Holding-brake coil former, wound on a machine and then potted into a steel ring. Datum: the groove's floor, z = 0, with 90° up.
- Groove: 52 mm inside, 74 mm outside, 14 deep. The floor's corners may hold a small radius, and the former must drop in freely over the inner pole.
- Nothing may stand above the groove's mouth.
- Winding: 664 turns of 0.355 mm enamelled wire, 24 V, 25 W.
- Both leads leave through a 5.8 mm hole in the floor at 90°, radius 32.
- About 120 °C around it; flame-retardant.
- Thin enamel: no sharp edge may touch the wire.
- 10,000 a year.

The wire needs room first. Nested, 664 turns of 0.355 mm with enamel take about 90 mm². Flanges 0.9 mm thick at the rim and a barrel 27.3 mm in radius leave about 108 mm² inside the groove.

PBT with 30 % glass, V0 grade, stands the heat and fills these thin walls. The space between the flanges is formed by two slides.

The former is 13.5 mm high, 0.5 under the groove's mouth. Its 52.2 mm bore opens slightly upward with draft, and both bore edges are rounded 1.8 mm, which leads it over the inner pole. The flange roots are rounded 0.6 mm and thicken toward the barrel, so the first turns lie against no corner.

A slot 5.8 mm wide in the lower flange lets the leads into their hole. Opposite it the rim has a flat 0.8 mm deep for the gate. The cut-off vestige then has 1 mm to the groove's wall and cannot jam.

The leads and the turns that lie on the lower flange touch the lead slot's edges. Left square, these would meet the thin enamel with no radius at all, so the slot's upper and lower edges are rounded 0.3 mm all the way round. The flange, 0.9 mm at its thinnest, has room for both and keeps 0.3 mm of straight wall between them. The two slides draw along the slot, toward 90° and 270°: the one that forms the upper rounding then leaves through the slot's open end, where a slide drawn across it would catch.

CAD program (FreeCAD, mm):

```python
"""Brake bobbin."""

import math
import FreeCAD as App
import Part
from FreeCAD import Vector

MOULD_DRAFT = 0.6
COIL_ID = 52
COIL_OD = 74
BOBBIN_WALL = 0.9
BOBBIN_L = 13.5
BOBBIN_PLAY = 0.2
BOBBIN_R, BOBBIN_EDGE_R, GATE_FLAT = 0.6, 1.8, 0.8  # the flanges' roots inside and outside; the gate's vestige stands on a flat, clear of the groove's wall
BRAKE_LEAD_Y = 32
BRAKE_LEAD_HOLE = 5.8
LEAD_SLOT_R = 0.3  # no sharp edge touches the leads or the lowest turns


def lean(height, draft):
    """How far a drafted wall leans over its height."""
    return height * math.tan(math.radians(draft))


def section(points):
    """Half a section of (radius, z) points, to revolve about z; a third number rounds that corner."""
    corners = [Vector(p[0], 0, p[1]) for p in points]
    bends = []
    for i, corner in enumerate(corners):
        start = middle = end = corner
        if len(points[i]) == 3:
            radius = points[i][2]
            back = (corners[i - 1] - corner).normalize()
            ahead = (corners[(i + 1) % len(corners)] - corner).normalize()
            half = back.getAngle(ahead) / 2
            start = corner + back * (radius / math.tan(half))
            middle = corner + (back + ahead).normalize() * (radius / math.sin(half) - radius)
            end = corner + ahead * (radius / math.tan(half))
        bends.append((start, middle, end))
    edges = []
    for i, (start, middle, end) in enumerate(bends):
        edges.append(Part.LineSegment(bends[i - 1][2], start).toShape())
        if len(points[i]) == 3:
            edges.append(Part.Arc(start, middle, end).toShape())
    return Part.Face(Part.Wire(edges))


def bobbin_room():
    """The winding's section: the flanges open outward by their draft."""
    r, rim = COIL_ID / 2 + BOBBIN_PLAY + BOBBIN_WALL + 0.2, COIL_OD / 2 - BOBBIN_PLAY
    return [(rim, BOBBIN_WALL), (r, BOBBIN_WALL + 0.3, BOBBIN_R), (r, BOBBIN_L - BOBBIN_WALL - 0.3, BOBBIN_R), (rim, BOBBIN_L - BOBBIN_WALL)]


bore, rim = COIL_ID / 2 + BOBBIN_PLAY / 2, COIL_OD / 2 - BOBBIN_PLAY
profile = section([(bore, 0, BOBBIN_EDGE_R), (rim, 0), *bobbin_room(), (rim, BOBBIN_L), (bore + lean(BOBBIN_L, MOULD_DRAFT), BOBBIN_L, BOBBIN_EDGE_R)])
bobbin = profile.revolve(Vector(0, 0, 0), Vector(0, 0, 1), 360)

slot_r = BRAKE_LEAD_HOLE / 2
slot_end = BRAKE_LEAD_Y - slot_r
left, right = Vector(-slot_r, BRAKE_LEAD_Y, 0), Vector(slot_r, BRAKE_LEAD_Y, 0)
slot = Part.Wire([
    Part.Arc(left, Vector(0, slot_end, 0), right).toShape(),
    *Part.makePolygon([right, Vector(slot_r, COIL_OD / 2, 0), Vector(-slot_r, COIL_OD / 2, 0), left]).Edges,
])
bobbin = bobbin.cut(Part.Face(slot).extrude(Vector(0, 0, BOBBIN_L / 2))).removeSplitter()  # lets the leads out
slot_edges = [e for e in bobbin.Edges if e.CenterOfMass.y > slot_end - 0.01 and e.BoundBox.ZLength < BOBBIN_WALL / 2]
bobbin = bobbin.makeFillet(LEAD_SLOT_R, slot_edges)  # the slot's upper and lower edges

gate = Part.makeBox(rim, 2 * GATE_FLAT, BOBBIN_L, Vector(-rim / 2, -rim - GATE_FLAT, 0))
bobbin = bobbin.cut(gate).removeSplitter()  # the flat that the gate is cut off along

result = bobbin
Part.show(result)
```
